Behind the front wall of a forklift carriage we need a crosswise stiffener, centred 391 mm above the floor with the forks down. The wall is 9.53 mm S355. Behind it stand four upright fork ribs at y ±171 and ±329 and two roller plates at y ±202; all six will be notched for your part. A folded rim closes the sides, inner faces at y ±333.6, and ends 45 mm behind the wall's front face. The mast starts at 79 mm.

The roller plates carry everything to the mast. Under full load an outer fork rib can pull 7 kN forward at this level, 127 mm outboard of its roller plate. All parts are welded and coated together. One per truck, 300 trucks a year.

The pull bends the stiffener by 7 kN × 127 mm = 0.89 kN m about the roller plate. A flat bar on edge to the wall uses the depth that is there, and the wall serves as its flange.

The bar is laser-cut from 12.7 mm S355 and runs from the wall's back to the rim's rear edge, 35.5 mm deep. Alone it would see about 330 MPa, close to yield. Welded to the wall, with 100 mm of it counted as flange, it sees about 140 MPa.

It is 665 mm long in one piece, so the bending from the two sides balances in it, and it stops 1 mm short of the rim at each end for easy assembly. It has no holes or notches of its own; the ribs and roller plates are cut to pass it, which keeps the section whole.

The model, in FreeCAD:

```python
"""Upper rib."""

import FreeCAD as App
import Part
from FreeCAD import Vector

T6 = 6.35
T10 = 9.53
T13 = 12.7
FORK_WIDTH = 180
FORK_Y = 250
CARRIAGE_HALF = FORK_Y + FORK_WIDTH / 2
CARRIAGE_DEPTH = 45
UPPER_RIB_Z = 385

RIB_END = CARRIAGE_HALF - T6 - 1

rib = Part.makeBox(CARRIAGE_DEPTH - T10, 2 * RIB_END, T13, Vector(T10, -RIB_END, UPPER_RIB_Z))

result = rib
Part.show(result)
```
